The rear fuselage of a light survey drone is an open-topped box that needs closing. Measured aft from the cover's front edge, the box is 84 mm wide outside as far as 65 mm, then narrows evenly to 31 mm at 722 mm. Its top is level. A satellite receiver is fixed to the underside 30 mm back and must see the sky through the cover. An aerial jack with a 6.35 mm thread comes up 324 mm back and 22 mm left of centre. A fin post, 14 mm wide and 2 mm thick, rises through it with its front face at 634 mm. Just behind the post, 650 mm back and 6 mm left of centre, a servo lead with a plug of 8 x 2.5 mm must pass down. The tailplane sits on top. Weight this far aft upsets the balance. We need 20 a year.

The cover has to be light, flat and transparent to radio. That rules out carbon and metal sheet over the receiver. I use 0.6 mm plywood, laser-cut, which also glues well to the box and the tailplane.

The outline follows the box's outer faces, so the sheet lies on top of the side walls and hides their edges. It stays flat and needs no forming.

Three openings are cut in the same pass. The aerial's hole is 6.55 mm, 0.1 mm clear all round. The post's slot is 14.2 x 2.2 mm, which leaves a glue line of 0.1 mm on each face. The servo lead gets a rounded window of 12 x 14 mm, set 4 mm left of centre and centred 651.5 mm back, so the plug goes through without being cut off its lead.

The model, in CadQuery:

```python
"""Deck. The origin is on the centre line, 150 ahead of the cover's front edge: x to the right, y forward, z up from the underside."""

import math
import cadquery as cq

GLUE = 0.1  # bond line
AILERON_Y = -150
SERVO_AXIS = 6.5
RUDDER_SERVO = (9.2, -812, 15)  # a point on its output's axis; it lies on its side in the fin's root
PLY = 0.6
HALF_WIDTH = 42
WAIST_Y = -215
TAIL_Y = -872
TAIL_TAPER = 2.3  # degrees a side
FORMERS = {"fin": (-784, 2)}  # front face and thickness
AERIAL_AT = (-22, -474)
SMA_D = 6.35
POST_W = 14


def tan(degrees):
    return math.tan(math.radians(degrees))


def both_sides(corners):
    return [*corners, *((-x, y) for x, y in corners[::-1])]


def half_width(y):
    return HALF_WIDTH - max(WAIST_Y - y, 0) * tan(TAIL_TAPER)


def plan(*stations):
    """The fuselage seen from above, through these stations."""
    return both_sides([(half_width(y), y) for y in stations])


fin_front, fin_thickness = FORMERS["fin"]

# the rudder servo's lead and plug
lead_hole = (
    cq.Workplane("XY")
    .center(-4, RUDDER_SERVO[1] + SERVO_AXIS + 4)
    .rect(12, 14)
    .extrude(PLY)
    .edges("|Z")
    .fillet(4)
)

result = (
    cq.Workplane("XY")
    .polyline(plan(TAIL_Y, WAIST_Y, AILERON_Y))
    .close()
    .moveTo(0, fin_front - fin_thickness / 2)
    .rect(POST_W + 2 * GLUE, fin_thickness + 2 * GLUE)
    .moveTo(*AERIAL_AT)
    .circle(SMA_D / 2 + GLUE)
    .extrude(PLY)
    .cut(lead_hole)
)
```
